A receiver aerial, a wire up to 1.5 mm thick, has to stand clear of a quadcopter's propellers and survive crashes, and this piece guards it over at least 80 mm. One end pushes 7 mm into a soft socket, which is 3.1 mm wide for the first 3.5 mm and 2.85 mm for the rest, and whose floor has a 2 mm hole that the aerial comes through. A soft cap with a 2.9 mm bore closes the other end. It must not shield the radio signal, and it should bend and spring back when the craft rolls over. In flight it meets air at 30 m/s, in rain and dust. With two on each craft, that makes 800 a year.

A metal tube would shield the aerial, and a stiff rod would snap or tear its socket. Nylon, PA6, passes the signal and springs back.

The outside is 3 mm. That slides through the socket's guide, stretches its inner part by 0.15 mm and the cap by 0.1 mm, so neither end needs glue. The 2 mm bore matches the hole in the socket's floor, so the wire meets no step, and it leaves a 0.5 mm wall.

At 95 mm long, 7 mm sits in the socket and 88 mm guards the aerial. Air at 30 m/s pushes on that length with about 0.17 N, which moves the tip some 3 mm if I take damp nylon at 1,500 MPa.

It is plain round tube, so it is sawn to length from extruded stock, with no further shaping.

The model, in FreeCAD:

```python
"""Antenna tube."""

import FreeCAD as App
import Part
from FreeCAD import Vector

TUBE_D, TUBE_BORE, TUBE_L = 3, 2, 95

outer = Part.makeCylinder(TUBE_D / 2, TUBE_L)
bore = Part.makeCylinder(TUBE_BORE / 2, TUBE_L)
tube = outer.cut(bore)

result = tube
Part.show(result)
```
